Design the lower half of a toy's twin gearbox; 100,000 a year. Datum: z = 0 is the joint, through all shafts; x from the centreplane, both sides alike; y rearwards.

Laid in from above, each side:
- y 64.5: motor, 20.1 mm can, 15.1 over horizontal flats, 25 long, front at x 29, boss 6.1, rear boss 10 × 2.3
- y 55.5 and 45.5: fixed pins, 2 × 14 mm, from x 30.1
- y 35.5: 2.5 mm axle, x 18.7 to 43.7; 30 mm wheel, x 21 to 28.5, reaching the floor; its 5 mm hub ends at x 31
- y 25: crank, 3 mm stub from x 29.6, 9 mm journal to x 44.9

Gears up to 15.6 mm across fill x 31.4 to 42.1, but behind y 49 only to 38.4.

The upper half has 4.5 mm sockets at (0, 24) and (0, 48), ending at z 8.6 under 2.7 mm holes. The chassis has 4 mm pegs at (±35, 21) topping at z −8.1, bosses at (±48, 46) topping at z −1.5, and ribs at z −9.9.

The crank takes 75 N fore and aft at x 47, from a yoke that sweeps y 15.8 to 34.2 outside x 45.3; the yoke's slide bar comes back to y 15.2 in front of the case. Greased; keep dust out.

Every shaft lies in the joint plane, so half-round seats open upwards let everything drop in, and a two-plate mould forms them without slides. ABS shrinks little and evenly, which holds the gear centres.

Running seats get clearance: 2.65 mm for the axle, 9.2 mm for the journal. The fixed pins get 2.04 mm. The overhung crank load puts 75 × (47 − 30.4) / (43.4 − 30.4) = 96 N on the outer seat. With the wall 2.2 mm thick there, that is about 5 MPa over the 9 mm journal.

The floor is 1.2 mm thick, with ribs up to the motor's flats. At the floor's upper face the wheel is 2 × √(15² − 8.6²) = 24.6 mm long, so its opening is nearly 28 mm.

Two tall bosses rise through the joint into the upper half's sockets, so they align the halves and take the screws. One chassis peg gets a round 4.1 mm hole and the other a slot 0.8 mm longer, so an error in their spacing cannot jam the case. Holes right through the floor would open the greased gear bay, and the slot would leave 0.45 mm open at each end of its peg, where dust gets in. So each hole ends at z −7.8, 0.3 mm above its peg, under a closed cup inside the bay with walls at least 1.2 mm thick. The cups run into the bay's front and inner walls, since the gaps left there would be under 0.7 mm, too thin for the mould's steel. Only the crank's 4 mm hub passes over them; its gear starts at x 39.6, 0.9 mm outboard of them. Ears 1.5 mm thick rest on the chassis bosses.

The part in build123d (millimetres):

```python
"""Lower gear case."""

import math
from build123d import *

WALL, RIB, DRAFT, POST_DRAFT = 1.5, 1.2, 1, 0.6
RIB_R = RIB / 2
ROOT_R = 0.4
PLAY = 0.2
PILOT = 1.75
PILOT_DEPTH = 7.5
PILOT_MOST = 10.5
CLEAR_HOLE = 2.7
BOSS = 4.4
MODULE = 0.5
STAGES = {"motor": (9, 27, 0.4), "first": (10, 30, 0.4), "second": (10, 30, 0.4), "axle": (14, 28, 0.2)}  # pinion, wheel, profile shift
CENTRES = {stage: MODULE * (pinion + wheel) / 2 for stage, (pinion, wheel, _) in STAGES.items()}
WHEEL_D = 30
WHEEL_HUB = 5
AXLE_BORE = 2.65
AXLE_Y = 35.5
AXLE_X = (18.7, 43.7)
CRANK_Y, SECOND_Y = AXLE_Y - CENTRES["axle"], AXLE_Y + CENTRES["second"]
FIRST_Y = SECOND_Y + CENTRES["first"]
MOTOR_Y = FIRST_Y + CENTRES["motor"]
MOTOR_X = 29
MOTOR_FLATS = 15.1
MOTOR_L = 25
MOTOR_BOSS = 6.1
MOTOR_REAR_BOSS = (10, 2.3)
GEAR_BAY = (31.2, 38.6, 42.3)  # its inner wall, and its outer wall at the motor and at the axle
PIN_D = 2
PIN_L = 14
PIN_X = 30.1
JOURNAL_D = 9
STUB_D = 3
CASE_X, CASE_HALF, CASE_FRONT, CASE_REAR, WHEEL_BAY = 44.5, 9.8, 15.7, 76, (20.7, 19.5, 53)  # the bay's inner wall, front and rear
CASE_EDGE_R, WHEEL_GAP = 1.5, 28  # round the case's roof and floor, and the length of the opening under a wheel
CASE_SCREWS, CASE_EARS = [(0, 24), (0, 48)], [(48, 46)]
CASE_PEGS, CASE_PEG = [(35, 21)], 4  # on the chassis; they place the gearbox
PEG_HOLE = 2  # depth of their holes, which end 0.3 above them


def both(points):
    """Each place and its mirror image in x."""
    return [(side * x, *rest) for x, *rest in points for side in ((1, -1) if x else (1,))]


def whole(half):
    return [*half, *[(-x, y) for x, y in half[::-1]]]


def lean(height, draft=DRAFT):
    return abs(height) * math.tan(math.radians(draft))


def block(x0, x1, y0, y1, z0, z1, draft=DRAFT):
    """A box that has its sizes at z0 and narrows towards z1."""
    rims = [Wire.make_polygon([(min(x0, x1) + d, y0 + d, z), (max(x0, x1) - d, y0 + d, z), (max(x0, x1) - d, y1 - d, z), (min(x0, x1) + d, y1 - d, z)])
            for z, d in ((z0, 0), (z1, lean(z1 - z0, draft)))]
    return Solid.make_loft(rims, ruled=True)


def post(x, y, d, tip, root, draft=DRAFT):
    """An upright round post that is d across at its tip and widens towards its root."""
    plane = Plane((x, y, tip), z_dir=(0, 0, root - tip))
    if not draft:
        return Solid.make_cylinder(d / 2, abs(root - tip), plane)
    return Solid.make_cone(d / 2, d / 2 + lean(root - tip, draft), abs(root - tip), plane)


def rod(d, start, end):
    way = Vector(end) - Vector(start)
    return Solid.make_cylinder(d / 2, way.length, Plane(start, z_dir=way))


def pocket(x0, x1, y0, y1, z0, z1, draft=DRAFT):
    """A drafted extrusion of a rectangle, from z0 up to z1."""
    return Solid.extrude_taper(Face.make_rect(abs(x1 - x0), y1 - y0, Plane(((x0 + x1) / 2, (y0 + y1) / 2, z0))), (0, 0, z1 - z0), draft)


def level(shape, z):
    """Its edges that lie flat at that height."""
    return ShapeList(edge for edge in shape.edges() if all(abs((edge @ t).Z - z) < 1e-4 for t in (0, 0.5, 1)))


def rounded(body, radius, mouth):
    """A pocket, or the outside of one, with all its edges rounded but those of its mouth at that height."""
    return body.fillet(radius, body.edges() - level(body, mouth))


def roots_on(shape, z):
    """The edges round all that stands free on the floors at that height."""
    return ShapeList(edge for floor in shape.faces().filter_by(Plane.XY).filter_by_position(Axis.Z, z - 1e-4, z + 1e-4) for wire in floor.inner_wires() for edge in wire.edges())


def above(z):
    return block(-200, 200, -200, 200, z, z + 200, 0)


def pilot(x, y, tip, way, depth=PILOT_DEPTH):
    """A cored hole for a screw, which has its size half way down the thread."""
    depth = min(depth, PILOT_MOST)
    return post(x, y, PILOT - 2 * lean(depth - PILOT_DEPTH / 2, POST_DRAFT), tip + way * depth, tip, POST_DRAFT)


GEAR_STEP, GEAR_TAIL, MOTOR_FACE = SECOND_Y + 4.2, MOTOR_Y + 3.9, MOTOR_X + 0.1
CASE_ROOF = CASE_HALF - RIB


def wheel_arch(side, grow):
    """The room over a wheel, whose sides run on from those of its bay; with a wall's thickness, its outside."""
    x0, x1, r = WHEEL_BAY[0] - grow, MOTOR_FACE + grow, WHEEL_D / 2 + 1 + grow
    return pocket(side * x0, side * x1, AXLE_Y - r - 1, AXLE_Y + r + 1, 0, r + 1) & rod(2 * r, (0, AXLE_Y, 0), (side * CASE_X, AXLE_Y, 0)) & above(CASE_ROOF - 1 + grow)


def wheel_bay(side, way):
    """It is arched in the upper half, and open in the lower."""
    side_x, front, rear = WHEEL_BAY
    with BuildPart() as bay:
        add(pocket(side * side_x, side * MOTOR_FACE, front, rear, 0, CASE_ROOF))
        add(wheel_arch(side, 0) if way > 0 else pocket(side * side_x, side * MOTOR_FACE, AXLE_Y - WHEEL_GAP / 2, AXLE_Y + WHEEL_GAP / 2, 0, CASE_HALF + 1))
    return bay.solid()


def case_rooms(way):
    """Inside one half of the gear case, lying open side down: the bays of the gears, screws, motors and wheels, and the seats of the motors' bosses, gear pins, axles and cranks."""
    inner, narrow, wide = GEAR_BAY
    side_x, front, rear = WHEEL_BAY
    with BuildPart() as bays:
        with BuildSketch():
            Polygon((inner, CASE_FRONT + 1.3), (wide, CASE_FRONT + 1.3), (wide, GEAR_STEP), (narrow, GEAR_STEP), (narrow, GEAR_TAIL), (inner, GEAR_TAIL), align=None)
            mirror(about=Plane.YZ)
        extrude(amount=CASE_ROOF, taper=DRAFT)
        add([pocket(2.2 - side_x, side_x - 2.2, front, rear, 0, CASE_ROOF), pocket(-MOTOR_FACE, MOTOR_FACE, rear + 1.3, CASE_REAR - 1.3, 0, CASE_ROOF, 0.6), wheel_bay(1, way), wheel_bay(-1, way)])
    seats = [(MOTOR_BOSS + 0.1, MOTOR_X - 1, inner + 1, MOTOR_Y), *[(PIN_D + 0.04, PIN_X - 0.05, PIN_X + PIN_L + 0.1, y) for y in (FIRST_Y, SECOND_Y)],
             (AXLE_BORE, side_x - 3, AXLE_X[1] + PLAY, AXLE_Y), (WHEEL_HUB + PLAY, MOTOR_X - 1, inner + 1, AXLE_Y),
             (STUB_D + PLAY, MOTOR_X - 1, inner + 1, CRANK_Y), (JOURNAL_D + PLAY, wide - 1, CASE_X + 1, CRANK_Y)]
    return [*[rounded(bay, RIB_R, 0) for bay in bays.solids()], *[rod(d, (side * x0, y, 0), (side * x1, y, 0)) for side in (1, -1) for d, x0, x1, y in seats]]


def gear_case(way):
    """One half, lying open side down; the halves meet at z = 0, in the plane of all shafts. way: 1 the upper, -1 the lower."""
    inner, narrow, _ = GEAR_BAY
    nooks = [(MOTOR_FACE - RIB, WHEEL_BAY[1] - 1.3), (narrow + 1.3, GEAR_STEP + 1.3), (inner, GEAR_TAIL + 1.3)]
    corners = [(MOTOR_FACE - RIB, CASE_FRONT), (CASE_X, CASE_FRONT), (CASE_X, GEAR_STEP + 1.3), (narrow + 1.3, GEAR_TAIL + 1.3), (inner, CASE_REAR)]
    with BuildPart() as case:
        with BuildSketch() as plan:
            Polygon(*whole([nooks[0], *corners[:3], nooks[1], corners[3], nooks[2], corners[4]]), align=None)
            for places, radius in ((nooks, RIB_R), (corners, RIB_R + RIB)):
                fillet([plan.vertices().sort_by_distance(at)[0] for at in both(places)], radius)
        extrude(amount=CASE_HALF, taper=DRAFT)
        fillet(level(case, CASE_HALF), CASE_EDGE_R)
        if way > 0:
            add([rounded(wheel_arch(side, RIB), RIB_R + RIB, CASE_HALF - 1) for side in (1, -1)])
            fillet(roots_on(case, CASE_HALF), RIB_R)
        for side in (1, -1):  # pads round the ends of the axles and pins
            add([block(side * narrow, side * (CASE_X + proud), y - 2.5, y + 2.5, 0, 2.4) for y, proud in ((AXLE_Y, 0.45), (SECOND_Y, 0.8), (FIRST_Y, 0.8))])
        with BuildSketch():
            for x, y in both(CASE_EARS):
                with Locations((x - math.copysign(1.2, x), y)):
                    SlotCenterToCenter(2.4, 6)
        extrude(amount=WALL)
        add(case_rooms(way), mode=Mode.SUBTRACT)
        for side in (1, -1):  # ribs that bear on the motor's flats, and on its end cap beside the rear boss
            add([block(side * x, side * (x + RIB), MOTOR_Y - 6, MOTOR_Y + 6, CASE_HALF - 0.5, MOTOR_FLATS / 2 + 0.05) for x in (11, 24)])
            add(block(side * (MOTOR_X - MOTOR_L - 1.4), side * (MOTOR_X - MOTOR_L - 0.05), MOTOR_Y - 5, MOTOR_Y + 5, CASE_HALF - 0.5, MOTOR_REAR_BOSS[0] / 2 + 0.3))
        # the upper half has collars that centre it on the lower half's bosses
        add([post(x, y, BOSS + 2.3, CASE_ROOF - 2, CASE_HALF - 0.5) if way > 0 else post(x, y, BOSS, -CASE_ROOF, CASE_HALF - 0.5, 0.6) for x, y in CASE_SCREWS])
        fillet(roots_on(case, CASE_ROOF), ROOT_R)
        add([post(x, y, CLEAR_HOLE, 0, WALL, 0) for x, y in both(CASE_EARS)], mode=Mode.SUBTRACT)
    return case.part


with BuildPart() as case:
    add(gear_case(-1).mirror(Plane.XY))
    add([pilot(x, y, CASE_ROOF, -1, PILOT_MOST) for x, y in CASE_SCREWS], mode=Mode.SUBTRACT)
    half = CASE_PEG / 2 + 0.05 + RIB
    for x, y in both(CASE_PEGS):  # closed cups over the pegs, which run into the bay's front and inner walls
        side = math.copysign(1, x)
        add(block(side * (GEAR_BAY[0] - 0.5), x + side * (half + 0.4), CASE_FRONT + 1, y + half, PEG_HOLE + RIB - CASE_HALF, 0.5 - CASE_HALF, -DRAFT))
    left, right = both(CASE_PEGS)
    with BuildSketch(Plane.XY.offset(-CASE_HALF)):  # a hole and a slot for the chassis' pegs
        with Locations(left):
            Circle(CASE_PEG / 2 + 0.05)
        with Locations(right):
            SlotCenterToCenter(0.8, CASE_PEG + 0.1)
    extrude(amount=PEG_HOLE, mode=Mode.SUBTRACT)

result = case.part
```
